Crews launching a survey drone from desert sand need something that keeps the launcher's release lanyard, safety pin and pin cord out of the sand. Measured from the middle of the launch rail's foot, the lanyard lies up to 807 mm behind and 202 mm to the left; the pin's cord reaches 760 mm behind and 400 mm to the right. The foot's lower edge, 100 mm wide, stands on this piece, while two stakes enter the ground from about 55 mm ahead of the foot and must miss it. It is walked on, dragged about and packed small, in air up to 40 °C; 100 are needed a year.

The piece has to cover the cords, catch the foot and stop short of the stakes. Coated fabric 1 mm thick folds for packing and shakes clean. A plain rectangle of 950 × 860 mm is enough, laser-cut with 5 mm corners. The coating must be polyurethane, not PVC, which gives off toxic hydrogen chloride under the laser.

The 860 mm runs along the rail. With 25 mm ahead of the foot, the foot's edge stands on the fabric and the stakes stay some 30 mm clear. That leaves 835 mm behind, 28 mm more than the lanyard needs. The 950 mm width takes the pin's cord on the right with about 50 mm to spare, and leaves a wider strip on the left. There are no eyelets or hems. The rail's foot holds the sheet down, but only over 100 mm near the front edge; in wind the corners lift, so each then needs a small bag of sand, laid clear of the cords.

The part in build123d (millimetres):

```python
"""Ground sheet, about its own middle: x to the right, y ahead, z up from the sand.
In use the middle lies 405 mm behind the middle of the rail's foot and 20 mm to its left."""

import math
from build123d import *

CUT = Mode.SUBTRACT
UP = (0, 0, 1)
DOWN = (0, 0, -1)


def tan(angle):
    return math.tan(math.radians(angle))


def aim(at, way):
    """A place whose z points that way."""
    return Plane(origin=at, z_dir=way).location


def shape(points, r=0):
    """A polygon with its corners rounded to r, or to a corner's own third number."""
    with BuildSketch() as sketch:
        Polygon(*[p[:2] for p in points], align=None)
        for p in points:
            if radius := p[2] if len(p) > 2 else r:
                fillet(sketch.vertices().sort_by_distance((*p[:2], 0))[0], radius)
    return sketch.sketch


def oblong(x0, x1, y0, y1, r=0):
    return shape([(x0, y0), (x1, y0), (x1, y1), (x0, y1)], r)


def prism(sketch, z0, z1, mode=Mode.ADD, taper=0):
    extrude(sketch.moved(Pos(0, 0, z0)), amount=abs(z1 - z0), dir=UP if z1 > z0 else DOWN, taper=taper, mode=mode)


def turned(profile, mode=Mode.ADD):
    """Revolves (radius, z) corners about z."""
    revolve(shape(profile).moved(Rot(90, 0, 0)), Axis.Z, mode=mode)


def drill(holes):
    """Jig-drilled holes, each ending in the drill's point."""
    for hole in holes:
        r, depth = hole.get("ream", hole["d"]) / 2, hole["depth"]
        wide = hole.get("tap", 2 * r) / 2
        rim = hole.get("countersink", 2 * wide) / 2
        mouth = [(rim, -2), *([(rim, 0), (wide, rim - wide)] if rim > wide else []), *([(wide, hole["tap_depth"]), (r, hole["tap_depth"])] if "tap" in hole else [])]
        with BuildPart(mode=Mode.PRIVATE) as tool:
            turned([(0, -2), *mouth, (r, depth), (0, depth + r / tan(59))])
        add(tool.part.moved(aim(hole["at"], hole["along"])), mode=CUT)


def centred(at, size, r, grow=0):
    return oblong(at[0] - size[0] / 2 - grow, at[0] + size[0] / 2 + grow, at[1] - size[1] / 2 - grow, at[1] + size[1] / 2 + grow, r)


SHEET_T = 1
SHEET = (950, 860)


def sheet_outline():
    return centred((0, 0), SHEET, 5)


outline = sheet_outline()
thickness = SHEET_T
holes = ()

with BuildPart() as part:
    prism(outline, 0, thickness)
    drill(holes)

result = part.part
```
